Lower half of the camera pod under a toy aircraft. Put z = 0 on the split with the lid; the lens looks toward −y.

The lid's outline at the split is ±6.5 mm wide from y −18 to −12, widens to ±11 at y −7, and runs back to y 17. Two 1.4 × 5 tapping screws go up into the lid at (−5.8, −3) and (5.8, 11.8), through a video board 0.8 mm thick, centred on the split. The board is 18.6 mm wide and gives off up to 0.9 W.

The lens head tilts on 2.4 mm trunnions at y −15.8, z 0. It is 9.3 mm wide and 3.8 in radius, and must see 45° down. An O-ring of 0.8 mm cord on each side needs a squeeze of about a fifth. Tails reach 6.6 mm behind the axis with their undersides at z −2.2, and should land at 5° nose up.

The ground is 24 mm below. 100,000 a year.

The tilt stop sets the depth. At 5° nose up the tails' lower corners are 2.8 mm below the axis, so the floor's inside goes there. With a 1.2 mm wall the case is 4 mm deep, well off the ground.

The same wall puts the cheeks' inner faces at ±5.3 mm. That leaves 0.65 mm beside the head for a 0.8 mm ring, a squeeze of just under a fifth.

The head's 3.8 mm radius would foul that floor, so the floor is cut away beneath it. The cheeks are cut back there as well. Each cheek has half of a 2.6 mm eye for the trunnion; the lid brings the other half, so the head just drops in.

Two towers carry the board 0.4 mm below the split, and the screws' heads sink into them. Three slots in the floor let the board's heat out.

It is injection moulded in ABS, parted at the split, and the mould's core shuts the open front.

The model, in build123d:

```python
"""Camera case. Here z = 0 is the ground, so the split with the lid lies at z = 24."""

import math
from build123d import *

DRAFT = 0.75
CLEAR = 1.6
WELL = 3.3
LUG = 1
CAMERA_Z = 24
CAMERA_FLOOR = 20
HEAD_Y = -15.8
TRUNNION = 2.4
CAMERA_PLAN = [(6.5, -18), (6.5, -12), (11, -7), (11, 17)]
CASE_WALL, CASE_TOWER = 1.2, 5.4
CAMERA_SCREWS = [(-5.8, -3), (5.8, 11.8)]
WIFI_T = 0.8
UP = (Align.CENTER, Align.CENTER, Align.MIN)
CUT = Mode.SUBTRACT


def boss(d, root, tip, mode=Mode.ADD, draft=DRAFT):
    """A drafted boss, pin or hole along z, d across at its tip."""
    radii = (d / 2 + abs(tip - root) * math.tan(math.radians(draft)), d / 2)
    with Locations((0, 0, min(root, tip))):
        if draft:
            Cone(*(radii if tip > root else radii[::-1]), abs(tip - root), align=UP, mode=mode)
        else:
            Cylinder(d / 2, abs(tip - root), align=UP, mode=mode)


def bore(d, z0, z1):
    boss(d, z0, z1, CUT, 0)


def pad(corners, root, tip, mode=Mode.ADD, draft=DRAFT, radius=0):
    """A drafted rib, pad or pocket along z, with these corners at its root."""
    face = Face(Wire.make_polygon([(x, y, root) for x, y in corners]))
    face = face.fillet_2d(radius, face.vertices()) if radius else face
    face = face if face.normal_at().Z * (tip - root) > 0 else -face
    add(Solid.extrude_taper(face, (0, 0, tip - root), draft) if draft else Solid.extrude(face, (0, 0, tip - root)), mode=mode)


def span(x0, x1, y0, y1):
    return [(x0, y0), (x1, y0), (x1, y1), (x0, y1)]


def about(length, width):
    return span(-length / 2, length / 2, -width / 2, width / 2)


def camera_body(inset, far, mode, radius=0.6):
    """One half of the camera's case, from the split to `far`; its room is open in front."""
    (x0, y0), (x1, y1), (x2, y2), (x3, y3) = CAMERA_PLAN
    side = [(x0 - inset, y0 - 30 * bool(inset)), (x1 - inset, y1 + 0.4 * inset), (x2 - inset, y2 + 0.4 * inset), (x3 - inset, y3 - inset)]
    pad(side + [(-x, y) for x, y in side[::-1]], CAMERA_Z, far + math.copysign(inset, CAMERA_Z - far), mode, 1.5, radius)


def trunnion_eyes(mode):
    with Locations(Pos(0, HEAD_Y, CAMERA_Z) * Rot(0, 90, 0)):
        Cylinder(TRUNNION / 2 + 0.1, 2 * CAMERA_PLAN[0][0] + 2, mode=mode)


def camera_chin():
    """The cheeks are cut back under the head."""
    x, front = CAMERA_PLAN[0]
    with BuildSketch(Plane.YZ) as chin:
        Polygon((front - 1, CAMERA_FLOOR), (front + 3, CAMERA_FLOOR), (front - 1, CAMERA_Z), align=None)
    extrude(chin.sketch, x, both=True, mode=CUT)


seat, (x, front) = CAMERA_Z - WIFI_T / 2, CAMERA_PLAN[0]
with BuildPart() as case:
    camera_body(0, CAMERA_FLOOR, Mode.ADD)
    camera_body(CASE_WALL, CAMERA_FLOOR, CUT)
    pad(span(CASE_WALL + 0.1 - x, x - CASE_WALL - 0.1, front, HEAD_Y + 3), CAMERA_FLOOR, CAMERA_FLOOR + CASE_WALL, CUT, 0)
    camera_chin()
    trunnion_eyes(CUT)
    with Locations(*CAMERA_SCREWS):
        boss(CASE_TOWER, CAMERA_FLOOR + CASE_WALL, seat)
        boss(WELL, CAMERA_FLOOR, seat - LUG, CUT)
        bore(CLEAR, CAMERA_FLOOR, seat)
    with Locations((0, 4.4)), GridLocations(0, 2.7, 1, 3):
        pad(about(13, 1.4), CAMERA_FLOOR, CAMERA_FLOOR + CASE_WALL, CUT, 0, 0.6)

result = case.part
```
